This is the piece that touches the button in a stick-on robot that presses appliance switches. Users change it by hand.
- It hangs in a slot across the underside of a 7 mm wide arm. The slot is a dovetail: 4.6 mm wide at its roof, 3.2 mm at its mouth, 1.8 mm deep, open at both sides.
- A sprung nib stands in one flank of the slot, 2.2 mm from the arm's middle. It is 1.2 mm wide and up to 0.45 mm proud, with 50° ramps, and should hold the piece centred.
- The sole must lie 12.8 mm below the slot's roof.
- It presses keys as small as 6 mm across, straight down, with 10 N as a rule and 20 N at a jammed key. The key may touch off-centre.
- Indoors, dry, -10 to 45 °C.
- It should fit either way round.
- 100,000 a year.

A 6 mm key sets the foot: 5 mm across and 2.4 mm thick. Its lower edge is rounded by 1 mm, so it doesn't dig into a key that tilts, and a flat of 3 mm remains.

That flat also limits how far off-centre the load can act on a level key, 1.5 mm. In the 2.6 mm stem 20 N then gives 20 x 1.5 / 1.73 = 17 MPa of bending and 4 MPa of compression. Glass-filled nylon carries that easily and keeps the slim stem stiff.

The head fills the dovetail but for 0.1 mm under the roof, so it slides in by hand, and a press seats it on the roof. At 6.4 mm long it stays inside the 7 mm arm. Each flank has a notch for the nib, set half a turn apart, so the finger works either way round. Chamfers on the head's ends lead it in.

It is injection moulded, parted through its axis. Each mould half forms one flank with its notch, and no slide is needed.

The part in CadQuery (millimetres):

```python
"""Finger. Along z, with the sole of its foot on z = 0."""

import math

import cadquery as cq

ARM_BOTTOM = -7.2
DOVETAIL = (4.6, 3.2, 1.8)  # root, mouth, depth
HEAD_L = 6.4
HEAD_GAP = 0.1  # the head's play in its slot
DETENT = (1.2, 0.45, 50)  # the leaf's nib and its notch in the head: wide, high, angle of the ramps
DETENT_Y = 2.2
STEM_D = 2.6
FOOT = (5, 2.4)  # diameter, height
FOOT_Z = -18.2


def dovetail(gap=0.0):
    """The section in (x, z) that holds the finger, about the finger's axis; its root lies that gap under z = 0."""
    root, mouth, depth = DOVETAIL
    half = (root - (root - mouth) * gap / depth) / 2
    points = [(-mouth / 2, -depth), (mouth / 2, -depth), (half, -gap), (-half, -gap)]
    return cq.Sketch().polygon(points + points[:1]).vertices(">Y").fillet(0.25).reset()


ROOF_Z = ARM_BOTTOM + DOVETAIL[2]  # of the finger's slot


def detent():
    """The plan of nib and notch, about the finger's axis. The head bends the leaf by 0.3 and comes free at about 4 N."""
    wide, high, angle = DETENT
    x = DOVETAIL[0] / 2
    tip = wide / 2 - high / math.tan(math.radians(angle))
    points = [
        (x, DETENT_Y - wide / 2),
        (x, DETENT_Y + wide / 2),
        (x - high, DETENT_Y + tip),
        (x - high, DETENT_Y - tip),
    ]
    return cq.Sketch().polygon(points + points[:1])


roof = ROOF_Z - FOOT_Z
head = (
    cq.Workplane("XZ", origin=(0, HEAD_L / 2, roof))
    .placeSketch(dovetail(HEAD_GAP))
    .extrude(HEAD_L)
    .faces("|Y")
    .edges()
    .chamfer(0.2)
)

profile = (
    cq.Sketch()
    .polygon(
        [
            (0, 0),
            (FOOT[0] / 2, 0),
            (FOOT[0] / 2, FOOT[1]),
            (STEM_D / 2, FOOT[1] + 0.1),
            (STEM_D / 2, roof - 1),
            (0, roof - 1),
            (0, 0),
        ]
    )
    .vertices(">X and <Y")
    .fillet(1)
    .reset()
    .vertices(cq.selectors.BoxSelector((0, FOOT[1] - 0.01, -1), (FOOT[0], FOOT[1] + 0.2, 1)))
    .fillet(0.3)
    .reset()
)
stem = cq.Workplane("XZ").placeSketch(profile).revolve(360, (0, 0), (0, 1))

# A notch for the detent in each flank, so that it goes in either way round
notch = cq.Workplane("XY", origin=(0, 0, roof)).placeSketch(detent()).extrude(-DOVETAIL[2])
finger = head.union(stem).cut(notch).cut(notch.rotate((0, 0, 0), (0, 0, 1), 180))

result = finger
```
